- Job: a peg that halts a voltmeter's pointer just past one end of the scale. It is in view beside a white dial.
- Datum: the seat, a flat 2.9 mm boss on an ABS case, with a central hole 1.1 mm across and 2.5 mm deep.
- The dial surrounds the peg from 1.3 to 1.8 mm above the seat, in a slot 1.8 mm wide with a round end. The peg also locates the dial.
- The pointer's stem, 0.2 mm thick, arrives sideways 3.05 mm above the seat. It must never ride over the top.
- A clear window lies 6.3 mm above the seat.
- The pointer pushes with less than 1 mN; knocks in transport are harder.
- Two a meter, 400,000 a year.

A peg this lightly loaded is sized by its neighbours. It is moulded in white ABS, which solvent cement bonds to the ABS case.

The foot is 1.0 mm across and 2 mm long, so the hole leaves 0.05 mm a side for cement and 0.5 mm below for the surplus. Above it the peg steps out to 1.5 mm, and that shoulder sets the height on the seat. Half a degree of draft brings it to 1.4 mm at the top. In the dial's slot it has about 0.16 mm a side, close enough to place the dial.

It stands 5.6 mm high. That is more than 2 mm above the pointer, so a bouncing stem can't pass over it, and 0.7 mm short of the window. The top edge is rounded by 0.47 mm.

The model, in CadQuery:

```python
"""Stop."""

from math import radians, tan
import cadquery as cq

STOP_D = 1.4
STOP_TOP = 6.8
STOP_SEAT = 1.2
STOP_FOOT_D = 1
STOP_FOOT_L = 2
CORE_DRAFT = 0.5

length = STOP_TOP - STOP_SEAT
radius = (STOP_D + 0.1) / 2

stop = (
    cq.Workplane("XZ")
    .polyline(
        [
            (0, -STOP_FOOT_L),
            (STOP_FOOT_D / 2, -STOP_FOOT_L),
            (STOP_FOOT_D / 2, 0),
            (radius, 0),
            (radius - length * tan(radians(CORE_DRAFT)), length),
            (0, length),
        ]
    )
    .close()
    .revolve(360, (0, 0, 0), (0, 1, 0))
    .faces(">Z")
    .edges()
    .fillet(STOP_D / 3)
)

result = stop
```
